This lever starts, stops and centres a measuring table that swings on a vertical 40 mm shaft. Take the shaft's axis at the actuators' height as datum, y to the back: the shaft's 45 mm shoulder rests on the lever at z = 10, a flat on the shaft faces front, and a fixed flange lies at z = −22. At y = 65 a round nose of 5 mm radius moves from x = 14.6 to 4.6 and must leave the lever turned by 3°; adjustable buffers at y = 111 stop it at 5° each way. From both sides along x, 60° cones with a 4 mm nose radius and 16 mm base enter with 67 N, their tips stopping at 31 mm, to bring the lever to zero and hold 12 N m. A thin sensor flag is screwed on top at y = 119 and 127 with M3. The nose can push with 157 N; 20 are made a year.

One piece does the three jobs, so zero, push and stops can't shift against each other. It is bored and milled in one set-up from 20 mm plate in 6061-T6, which adds little inertia to the table.

A drum of 80 mm carries two 60° vees. Their roots are rounded to 3.5 mm, less than the cones' 4 mm, so the cones seat on the flanks; 10.5 mm of metal remains to the bore. Hard anodising takes the wear.

The arm is 16 mm wide. With the nose fully out, its centre lies 9.6·cos 3° + 65·sin 3° = 13 mm from the arm's middle line; less the 5 mm radius, that leaves 8 mm, half the width. The full 157 N bends the arm at the drum by only about 5 MPa.

An M8 set screw from the front bears on the shaft's flat. Two blind M3 threads take the flag.

CAD program (OpenSCAD, mm):

```openscad
// Lever. z = 0 is its underside, 10 below the brief's datum; x and y are the brief's.

$fn = 192;
eps = 0.01;

JOURNAL_D = 40;
DRUM_D = 80;
LEVER_T = 20;
ARM_W = 16;
ARM_L = 132;
ARM_R = 3;
ARM_BLEND = 12;

// the cones enter two vees in the drum, bring the table to zero and hold it there with 12 N m
VEE_APEX = 27;
VEE_ANGLE = 30;
VEE_ROOT = 3.5;

FLAG_SCREWS = [[0, 119], [0, 127]];
FLAG_SCREW_D = 3;
FLAG_SCREW_PITCH = 0.5;  // ISO metric coarse
FLAG_SCREW_DEPTH = 9;

SET_SCREW_D = 8;
SET_SCREW_DEPTH = (DRUM_D - JOURNAL_D) / 2 + 1;


// Blind tapped hole, down from z = 0, with its core drilled three pitches deeper
module tapped_hole(d, pitch, depth) {
    core = (d - pitch) / 2;
    drilled = depth + 3 * pitch;
    rotate_extrude()
        polygon([
            [0, eps], [d / 2, eps], [d / 2, -depth],
            [core, -depth], [core, -drilled],
            [0, -drilled - core * tan(31)]
        ]);
}

// Vee with a rounded root, run out past the rim of the drum
module vee() {
    length = 2 * (DRUM_D / 2 - VEE_APEX);
    spread = length * tan(VEE_ANGLE);
    offset(r = VEE_ROOT)
        offset(delta = -VEE_ROOT)
            polygon([
                [VEE_APEX, 0],
                [VEE_APEX + length, -spread],
                [VEE_APEX + length, spread]
            ]);
}

module lever_outline() {
    difference() {
        offset(r = -ARM_BLEND)
            offset(delta = ARM_BLEND)
                union() {
                    circle(d = DRUM_D);
                    translate([0, ARM_L / 2])
                        offset(r = ARM_R)
                            square([ARM_W - 2 * ARM_R, ARM_L - 2 * ARM_R], center = true);
                }
        for (a = [0, 180])
            rotate(a) vee();
    }
}

module lever() {
    difference() {
        linear_extrude(LEVER_T)
            lever_outline();

        // journal
        translate([0, 0, -eps])
            cylinder(d = JOURNAL_D, h = LEVER_T + 2 * eps);

        // flag screws
        for (p = FLAG_SCREWS)
            translate([p[0], p[1], LEVER_T])
                tapped_hole(FLAG_SCREW_D, FLAG_SCREW_PITCH, FLAG_SCREW_DEPTH);

        // set screw
        translate([0, -DRUM_D / 2 + SET_SCREW_DEPTH, LEVER_T / 2])
            rotate([90, 0, 0])
                cylinder(d = SET_SCREW_D, h = SET_SCREW_DEPTH + eps);
    }
}

lever();
```
